- Two flat slides in an overload relay report the motion of the most and the least bent of three heated strips. This lever combines them and pushes a release strip to the right.
- If both slides move together, the release strip must move just as far. If only the push slide moves, it must move 1.5 times as far.
- Datum: axis of the push slide's 1.6 mm hole, and the underside of both slides, which are 1 mm thick.
- The follower slide has a slot 1.6 mm wide, in which a pin can stand 8.5 to 9.4 mm in front.
- The release strip's flat face lies 1.25 mm right and 4.6 mm behind. Its lower end is 1.4 mm up.
- Below the slides there is 1.2 mm of height.
- The lever turns by up to 20° and pushes with 1.7 N.
- Yearly need: 200,000. Cabinet air reaches 55 °C.

The ratio sets the layout. With the nose 4.6 mm beyond the push pin, the follower pin must stand 4.6/0.5 = 9.2 mm on the other side, so that the nose moves 1 + 4.6/9.2 = 1.5 times as far when the follower stands still. At 20° that pin draws in by 9.2 × (1 - cos 20°) = 0.55 mm, which the slot allows.

Both pins and the nose are moulded onto one flat bar, so nothing needs assembling. PBT with 30% glass takes up little moisture, which keeps the 1.5 mm pins free in their 1.6 mm openings.

The bar is 1 mm thick, to run in the 1.2 mm under the slides, and 3 mm wide. At the push pin it sees 1.7 × 4.6/(1 × 3²/6) = 5 MPa. The pins are 1.4 mm high and pass right through the slides.

The nose is round, 2.5 mm across, so it just meets the strip's face, and it slides along it by about 0.7 mm as the lever turns by 20°. It overlaps the strip's end by 1.3 mm, and its top edge is rounded.

The model, in OpenSCAD:

```openscad
// Differential lever. About its pin in the push slide; it lies under both slides.
// z = 0 is the top of the bar, 0.1 mm below the slides' underside.

$fn = 96;

RIB = 1.0;
SLIDE_T = 1;
DIFF_X = 14.4;
DIFF_PUSH_Y = 39.6;
DIFF_FOLLOWER_Y = 30.4;  // with DIFF_PUSH_Y and TOGGLE_Y, this gives the ratio 1.5
PEG_D = 1.5;
PIVOT_X = 14.2;
LEVER_WEB = 2.05;
COMPENSATOR_T = 0.6;
TOGGLE_Y = 44.2;

LEVER_W = 3;
NOSE_FILLET = 0.5;
eps = 0.01;

tail = DIFF_FOLLOWER_Y - DIFF_PUSH_Y;
nose = TOGGLE_Y - DIFF_PUSH_Y;

// Stands on z = 0 and sinks into the lever by eps.
module boss(x, y, d, h) {
    translate([x, y, -eps])
        cylinder(d = d, h = h + eps);
}

// A boss with its top edge filleted by r.
module rounded_boss(x, y, d, h, r) {
    translate([x, y, 0])
        rotate_extrude()
            polygon(concat(
                [[0, -eps], [d / 2, -eps]],
                [for (a = [0 : 5 : 90]) [d / 2 - r + r * cos(a), h - r + r * sin(a)]],
                [[0, h]]
            ));
}

union() {
    translate([0, 0, -RIB])
        linear_extrude(RIB)
            hull()
                for (y = [tail, nose])
                    translate([0, y])
                        circle(d = LEVER_W);
    for (y = [0, tail])
        boss(0, y, PEG_D, SLIDE_T + 0.4);
    rounded_boss(0, nose, 2 * (PIVOT_X + LEVER_WEB - COMPENSATOR_T - DIFF_X), 2.8, NOSE_FILLET);
}
```
